This pipe leads 80 L/s at up to 1.6 MPa from a water cannon's arch to its tilt swivel; 120 a year. From the swivel's axis and its spindle's flange, the arch's aluminium pipe end (94 mm outside, 76 bore) lies 239 mm off the axis and 5 mm before the flange, and its axis is parallel. The 90 mm spindle ends at 116 mm. It carries a 115 × 13 mm bearing at 82 mm, and an O-ring 89 × 3.5 runs on it at 108 mm. A gear housing with a 128 mm bore ends at 66 mm and has six M6 screws on a 144 mm circle, 51.4° apart, with a gap on the upper side, square to the line to the arch. A stop lug (63 mm radius, 12 wide, from 62 to 73 mm) swings from 51° to 163° over the top from the arch's side. The jet pushes 3.6 kN across the axis, 80 mm before the flange.

A curved waterway that ends in a bearing housing suits a sand casting with one core. A356 as cast is chosen because it is welded to the arch, and has no heat treatment to lose there.

The water turns back through 180° in two bends of 65 mm radius. The bore is 75 mm in a 94 mm outside, so the 9.5 mm wall can feed metal along the bend as it freezes. The weld end is bevelled 6.5 mm at 45° for a full-depth weld: 860 N m of torsion and 270 of bending give 19 MPa there.

The bearing seat (114.99 mm), pilot, seal groove, screw holes and stop notch are machined after welding, so distortion doesn't reach them. A 4 mm weep hole between seal and bearing shows a leak before water gets into the bearing.

The model, in build123d:

```python
"""Return bend. Carries the water from the arch round to the tilt swivel.
y runs along the swivel's axis from the spindle's flange, the arch lies toward -x, and +z is the upper side.
On the cannon the line to the arch rises 37 degrees, which brings the weep hole straight underneath."""

from math import asin, atan2, cos, degrees, hypot, radians, sin
from build123d import *

SWIVEL_SEAT_D = 114.99
PAN_X = 325
ARCH_Z = 890
ARCH_R = 75
TILT_X = 515
TILT_Z = 745
TILT_RANGE = (-18, 90)
BORE = 76
WATERWAY_OD = 94
RETURN_R = 65
OUTLET_FACE = 80
RETURN_CORE = 75  # leaves the long return bend a fuller wall, through which its risers feed it
WELD_BEVEL = 6.5  # 45 degrees, on the return bend's end, so that the weld goes through the wall; the bead fills it
FLANGE_T = 12
RETURN_SPAN, RETURN_DIP = hypot(TILT_X - PAN_X, ARCH_Z - TILT_Z), degrees(atan2(ARCH_Z - TILT_Z, TILT_X - PAN_X))
SPINDLE_D, SPINDLE_L, SPINDLE_SEAL, SWIVEL_BEARING, SWIVEL_BEARING_T = 90, 116, 108, (17, 82), 13
SEAL_GROOVE = (96, 4.7)
WEEP_D = 4
HOUSING_D = 158
HOUSING_PCD = 144
HOUSING_TO = 66
CHAMBER_D = 128
PILOT_Z = 62
SOCKET_END = 125
STOP_LUG_WIDTH = 12
STOP_LUG_H = 11
STOP_NOTCH_R = 66.5
OVERRUN = 2


def polar(r, angle, about=(0, 0)):
    return about[0] + r * cos(radians(angle)), about[1] + r * sin(radians(angle))


def circle_of(count, pcd, start=0):
    return [polar(pcd / 2, start + 360 * k / count) for k in range(count)]


def section(*corners):
    """Half section of a turned piece in the XZ plane, from corners (radius, z) or (radius, z, chamfer)."""
    spots = [Vector(c[0], 0, c[1]) for c in corners]
    points = []
    for k, (spot, corner) in enumerate(zip(spots, corners)):
        neighbours = spots[k - 1], spots[(k + 1) % len(spots)]
        points += [spot + (other - spot).normalized() * corner[2] for other in neighbours] if len(corner) > 2 else [spot]
    return Face(Wire.make_polygon(points))


def level(z, up=1):
    """The face at height z that looks up or down."""
    return Plane((0, 0, z), x_dir=(1, 0, 0), z_dir=(0, 0, up))


def facing(origin, normal, x_dir=None):
    return Plane(origin, x_dir=x_dir, z_dir=normal)


def cut_at(face, spots, cutter):
    add([face.location * Pos(x, y) * cutter for x, y in spots], mode=Mode.SUBTRACT)


def drill(face, spots, d, depth):
    """Plain holes into a face of the piece that is being built."""
    cut_at(face, spots, Solid.make_cylinder(d / 2, depth, level(-depth)))


HOUSING_SCREWS = circle_of(7, HOUSING_PCD, -90)[1:]
PILOT_D = CHAMBER_D - 0.08
SWIVEL_LEAD_D = SWIVEL_SEAT_D + 0.4
WHEEL_FROM, SWIVEL_CLIP = (z + SWIVEL_BEARING_T for z in SWIVEL_BEARING)


def swivel_socket():
    """The end of a casting that carries a swivel's second bearing and its seal: its outside, and the bores that are machined in it."""
    back, bore, (groove, width) = HOUSING_TO + FLANGE_T, SPINDLE_D / 2 + 0.1, SEAL_GROOVE
    outside = section((0, PILOT_Z), (PILOT_D / 2, PILOT_Z), (PILOT_D / 2, HOUSING_TO), (HOUSING_D / 2, HOUSING_TO), (HOUSING_D / 2, back), (68, back + 2.5),
                      (65, back + 7), (64, SWIVEL_CLIP + 6), (WATERWAY_OD / 2, SOCKET_END), (0, SOCKET_END))
    bores = section((0, PILOT_Z), (SWIVEL_LEAD_D / 2, PILOT_Z), (SWIVEL_LEAD_D / 2, SWIVEL_BEARING[1]), (SWIVEL_SEAT_D / 2, SWIVEL_BEARING[1]), (SWIVEL_SEAT_D / 2, SWIVEL_CLIP),
                    (54, SWIVEL_CLIP), (54, SWIVEL_CLIP + 6), (bore, SWIVEL_CLIP + 6, 1),
                    (bore, SPINDLE_SEAL - width / 2), (groove / 2, SPINDLE_SEAL - width / 2), (groove / 2, SPINDLE_SEAL + width / 2), (bore, SPINDLE_SEAL + width / 2),
                    (bore, SPINDLE_L + 1), (BORE / 2, SPINDLE_L + 1), (BORE / 2, SOCKET_END), (0, SOCKET_END))
    return [Solid.revolve(s, 360, Axis.Z) for s in (outside, bores)]


TILT_STOPS = TILT_RANGE[0] - OVERRUN, TILT_RANGE[1] + OVERRUN


def stop_notch(start, end):
    """The room in which the collar's lug goes from one angle to the other."""
    half_lug = lambda r: degrees(asin(STOP_LUG_WIDTH / 2 / r))
    arcs = [[polar(r, angle) for angle in (start - half_lug(r), (start + end) / 2, end + half_lug(r))] for r in (50, STOP_NOTCH_R)]
    notch = Face(Wire([*[Edge.make_three_point_arc(*arc) for arc in arcs], *[Edge.make_line(arcs[0][k], arcs[1][k]) for k in (0, 2)]]))
    return Pos(0, 0, PILOT_Z) * notch.fillet_2d(3.2, notch.vertices().sort_by_distance((0, 0, 0))[2:])


def tilt_notch():
    return stop_notch(*[-RETURN_DIP - angle for angle in TILT_STOPS[::-1]])


def machine_socket(socket, notch, weep):
    """The stop notch, the housing's screws, and a weep hole at that angle, which shows a leak and keeps it from the bearings."""
    extrude(socket * notch, STOP_LUG_H + 1, dir=socket.z_dir, mode=Mode.SUBTRACT)
    drill(socket.offset(HOUSING_TO + FLANGE_T + 3), HOUSING_SCREWS, 6, FLANGE_T + 3)
    drill(Plane(socket.location * facing((*polar(66, weep), SWIVEL_CLIP + 3), (*polar(1, weep), 0)).location), [(0, 0)], WEEP_D, 14)


def waterway(path, d):
    return Solid.sweep(Face(Wire.make_circle(d / 2, Plane(path.position_at(0), z_dir=path.tangent_at(0)))), path)


def bend(centre, r, start, end):
    return Edge.make_three_point_arc(*(polar(r, start + (end - start) * f, centre) for f in (0, 0.5, 1)))


RETURN_SOCKET = facing((0, 0, 0), (0, 1, 0), (1, 0, 0))


def return_path():
    near, far = (-RETURN_R, SOCKET_END), (RETURN_R - RETURN_SPAN, ARCH_R - OUTLET_FACE)
    turn = degrees(atan2(near[1] - far[1], near[0] - far[0])) + 90
    return Wire([bend(near, RETURN_R, 0, turn), Edge.make_line(polar(RETURN_R, turn, near), polar(RETURN_R, turn, far)), bend(far, RETURN_R, turn, 180)])


outside, bores = swivel_socket()
root, run_out = WATERWAY_OD / 2 - WELD_BEVEL, 1.5 * WELD_BEVEL
bevel = Solid.revolve(section((root, 0), (root + run_out, 0), (root + run_out, -run_out)), 360, Axis.Z)
with BuildPart() as part:
    add([RETURN_SOCKET * outside, waterway(return_path(), WATERWAY_OD)])
    add([RETURN_SOCKET * bores, waterway(return_path(), RETURN_CORE)], mode=Mode.SUBTRACT)
    add(facing(return_path().position_at(1), (0, -1, 0), (1, 0, 0)) * bevel, mode=Mode.SUBTRACT)
    machine_socket(RETURN_SOCKET, tilt_notch(), 90 - RETURN_DIP)

result = part.part
```
